We need the roof of a mains-powered generator with a sloping screen. Somebody will lean on it with 50 N. Datum: middle of the unit's rear end, at its underside; x forward, z up.

- Pillars: four, at x 50 and 120, y ±100. Their shoulders are at z 90, with 8 mm of M4 thread above.
- Screen: glass 245 wide and 143 long, upper corners R12, sloping 53° up from x 279.5, z 30.5. Its carrier's back lies 4.5 mm behind the face and bears a 1 mm foam strip round the upper edge, to be squeezed by 0.3 mm.
- Chassis: sides y ±118.5. They stay visible below z 64.5 as far as x 183, then below a line rising at 37°.
- Rear panel: x 2 to 4, upper edge z 97.5, corners R9.

Spilled liquid must not get in from above. It works at 15 to 40 °C and is wiped with 70% ethanol. Make 1,000 a year.

This roof has to carry a leaning hand, keep liquid off the mains and seal against the screen. One moulding in ABS V0 does it without a seam on top; the grade is flame-rated, and ethanol is to be tested.

The roof runs level at z 101, then turns up at 37° with a 30 mm radius. That makes it square to the 53° screen, so its front end is one flat edge, 5.2 mm behind the glass face. This squeezes the foam from 1 to 0.7 mm all along.

Walls are 3 mm with R12 outside edges. The rear end is open for the panel.

Four bosses, 9 mm across, hang down to the pillars' shoulders. Their 5 mm bores take brass inserts, since plastic threads would wear. The bores are 9 mm deep, enough for the 8 mm thread, and leave 2 mm of roof. The roof may give several millimetres under a leaning hand; that is to be tested.

The part in FreeCAD (millimetres):

```python
"""Core top shell."""

import math

import FreeCAD as App
import Part
from FreeCAD import Vector

LENGTH, WIDTH, HEIGHT = 280, 245, 101
SHELL_H, WALL, EDGE_R, CORNER_R = 36.5, 3, 12, 5
DRAFT = 1  # the shells' walls and ends lean by this
LEAN = math.tan(math.radians(DRAFT))
SHUT_OFF, REBATE_L, REBATE_T = 3, 1.5, 0.2  # inside an open end the wall leans by this angle, at which the mould's halves meet
SLOPE, RISE = math.radians(53), math.radians(37)  # of the screen; of the chassis's visible band and the top, square to it
SCREEN_X = 279.5
SCREEN_Z = 30.5
SCREEN_L = 143
GLASS_T, BOND_T = 2, 0.5  # a frame of elastic sheet bonds the glass to its carrier
GASKET_GAP = 0.7
PANE_T = GLASS_T + BOND_T
KNEE_X, TOP_BEND_R, BAND_R = 192, 30, (36, 52)  # where the band's lower edge turns up; the top's bend; the band's upper and lower radius
PILLAR_L = 80
PILLAR_Y = 100
REAR_BOSS = 50
MID_BOSS = 120
BOSS_D = 9
SHEET = 2
CHASSIS_Z = 8
FLOOR = CHASSIS_Z + SHEET


def both(*xs, y=PILLAR_Y):
    return [(x, side * y) for x in xs for side in (-1, 1)]


def on_screen(up, deep):
    """x and z of the point that lies so far up the screen and so deep under its face."""
    return (SCREEN_X - up * math.cos(SLOPE) - deep * math.sin(SLOPE),
            SCREEN_Z + up * math.sin(SLOPE) - deep * math.cos(SLOPE))


def up_screen(x, z):
    return (SCREEN_X - x) * math.cos(SLOPE) + (z - SCREEN_Z) * math.sin(SLOPE)


def rounded(before, corner, after, radius):
    """Start, middle and end of the arc that rounds a corner."""
    back = (before - corner).normalize()
    on = (after - corner).normalize()
    half = back.getAngle(on) / 2
    reach = radius / math.tan(half)
    middle = corner + (back + on).normalize() * (radius / math.sin(half) - radius)
    return corner + back * reach, middle, corner + on * reach


def outline(*corners):
    """A closed wire from corners (x, y, z) or (x, y, z, radius)."""
    points = [Vector(*corner[:3]) for corner in corners]
    count = len(points)
    turns = []
    for i, corner in enumerate(corners):
        if len(corner) == 4:
            turns.append(rounded(points[i - 1], points[i], points[(i + 1) % count], corner[3]))
        else:
            turns.append((points[i],))
    edges = []
    for i, turn in enumerate(turns):
        if len(turn) == 3:
            edges.append(Part.Arc(*turn).toShape())
        edges.append(Part.LineSegment(turn[-1], turns[(i + 1) % count][0]).toShape())
    return Part.Wire(edges)


def across(side_view, half=WIDTH):
    """A side view, of corners (x, z) or (x, z, radius), drawn out to both sides."""
    wire = outline(*[(x, -half, z, *radius) for x, z, *radius in side_view])
    return Part.Face(wire).extrude(Vector(0, 2 * half, 0))


def trough(x, inset, high, draft=DRAFT):
    """The section at x of a top shell, open downward; inset by the wall, the room inside it."""
    foot = WIDTH / 2 - inset + (EDGE_R - SHELL_H) * LEAN
    low, top = (foot + (z - EDGE_R) * math.tan(math.radians(draft)) for z in (inset, high))
    return outline((x, -low, HEIGHT - inset, EDGE_R - inset), (x, low, HEIGHT - inset, EDGE_R - inset),
                   (x, top, HEIGHT - high), (x, -top, HEIGHT - high))


def rebate():
    """The room inside a shell's open end, and all that lies before it."""
    section = trough(REBATE_L, WALL - REBATE_T, SHELL_H + WALL, SHUT_OFF)
    return Part.Face(section).extrude(Vector(-LENGTH, 0, 0))


END = SHELL_H * LEAN
RIM_Z, RIM_DEEP = HEIGHT - SHELL_H, PANE_T + SHEET + GASKET_GAP
RIM_KNEE = KNEE_X - (RIM_Z - SHELL_H) * math.tan(RISE / 2)
SWEPT_SIDE = [(0, RIM_Z, CORNER_R), (RIM_KNEE, RIM_Z, BAND_R[0]), (*on_screen(up_screen(RIM_KNEE, RIM_Z), RIM_DEEP), 1),
              on_screen(SCREEN_L + WALL, RIM_DEEP), (2 * END + WALL * LEAN, HEIGHT + SHELL_H + WALL)]


def swept_body(inset):
    peak_x, peak_z = on_screen(SCREEN_L, -WALL)
    start = Vector(-WALL, 0, HEIGHT)
    knee = Vector(peak_x - (peak_z - HEIGHT) / math.tan(RISE), 0, HEIGHT)
    peak = Vector(peak_x, 0, peak_z)
    bend = rounded(start, knee, peak, TOP_BEND_R)
    path = Part.Wire([
        Part.LineSegment(start, bend[0]).toShape(),
        Part.Arc(*bend).toShape(),
        Part.LineSegment(bend[2], peak).toShape(),
    ])
    return path.makePipeShell([trough(-WALL, inset, RIM_Z)], True, False)


def blend_roots(body, z, d, radius=1):
    """Rounds the inside corners that are circles of about that diameter at that height."""
    circles = [edge for edge in body.Edges
               if isinstance(edge.Curve, Part.Circle) and edge.isClosed()
               and abs(edge.Curve.Center.z - z) < 0.01 and abs(2 * edge.Curve.Radius - d) < 0.5]
    return body.makeFillet(radius, circles)


def insert_bosses(shell, places):
    """Bosses under a top shell, for the inserts that take the pillars."""
    high = HEIGHT - WALL - FLOOR - PILLAR_L
    feet = [Vector(x, y, FLOOR + PILLAR_L) for x, y in places]
    shell = shell.fuse([Part.makeCone(BOSS_D / 2, BOSS_D / 2 + high * LEAN, high, foot) for foot in feet])
    shell = shell.cut([Part.makeCylinder(2.5, high + WALL / 3, foot) for foot in feet])
    return blend_roots(shell, HEIGHT - WALL, BOSS_D)


shell = swept_body(0).cut(swept_body(WALL))
shell = shell.common(across(SWEPT_SIDE))
shell = shell.cut(rebate())
shell = insert_bosses(shell, both(REAR_BOSS, MID_BOSS))

result = shell
Part.show(result)
```
